A small quadcopter needs a soft mount that holds each brushed motor upright in its arm, damps its vibration and lets it slip in a crash. The motor can is 8 to 8.5 mm in diameter and 20 mm long, runs warm and may weep bearing oil; it pulls up with 0.35 N, and a hard landing pushes it with 6 N along its axis. The arm ends in a flat ring 1.5 mm thick, 14.3 mm outside, with an 11 mm hole on the motor's axis. Mount and motor both go in by hand, without adhesive, and 12,000 mounts are needed a year.

Oil and stretch point to nitrile rubber, here of 55 Shore A, and the volume justifies a compression mould. The bore is 7.7 mm, so it grips an 8 mm can by 0.3 mm and an 8.5 mm can by 0.8 mm. I estimate slip at about 6 N and 20 N, so the small can has no margin over the landing and must be tested.

The part is 6.5 mm high, because 1.5 mm of grip in the ring alone would let the can lean. The groove is 1.2 mm wide, so the lips pinch the ring. Its root is 10.5 mm across, which leaves room in the 11 mm hole for rubber that the can pushes outward.

The lips are 14.2 mm across and domed down to a thin rim, so that one can be folded through the hole. Both halves are alike, so either end can face up. A 0.2 mm radius opens each mouth to 8.1 mm, which leads an 8 mm can in; an 8.5 mm can is wider than that and has to be started at a tilt.

The part in CadQuery (millimetres):

```python
"""Motor grommet."""

import cadquery as cq

SHEET = 1.5
GROMMET_BORE = 7.7  # as moulded; grips the can of an 8020 or 8520 coreless motor by 0.3 or 0.8
GROMMET_D = 14.2
LIP_H, LIP_EDGE, LIP_CROWN_R = 2.5, 0.2, 13  # heights above the ring's face, and the dome's radius
MOUTH_LAND, MOUTH_R = 0.3, 0.2
LIP_PINCH = 0.3  # the groove is this much narrower than the sheet, so that the lips grip the ring
GROOVE_ROOM = 0.5  # the groove's root is this much under the ring's bore; an 8.5 can swells it to fill the ring, an 8 can only to about 10.7
RING_BORE = 11

bore, root, rim = GROMMET_BORE / 2, (RING_BORE - GROOVE_ROOM) / 2, GROMMET_D / 2
groove, top = (SHEET - LIP_PINCH) / 2, SHEET / 2 + LIP_H
crown, lip = (bore + MOUTH_LAND, top), (rim, SHEET / 2 + LIP_EDGE)

result = (
    cq.Workplane("XZ")
    .moveTo(*crown)
    .radiusArc(lip, LIP_CROWN_R)
    .lineTo(rim, groove)
    .lineTo(root, groove)
    .lineTo(root, 0)
    .lineTo(bore, 0)
    .lineTo(bore, top - MOUTH_R)
    .radiusArc((bore + MOUTH_R, top), MOUTH_R)
    .close()
    .revolve(360, (0, 0, 0), (0, 1, 0))
    .mirror("XY", union=True)
)
```
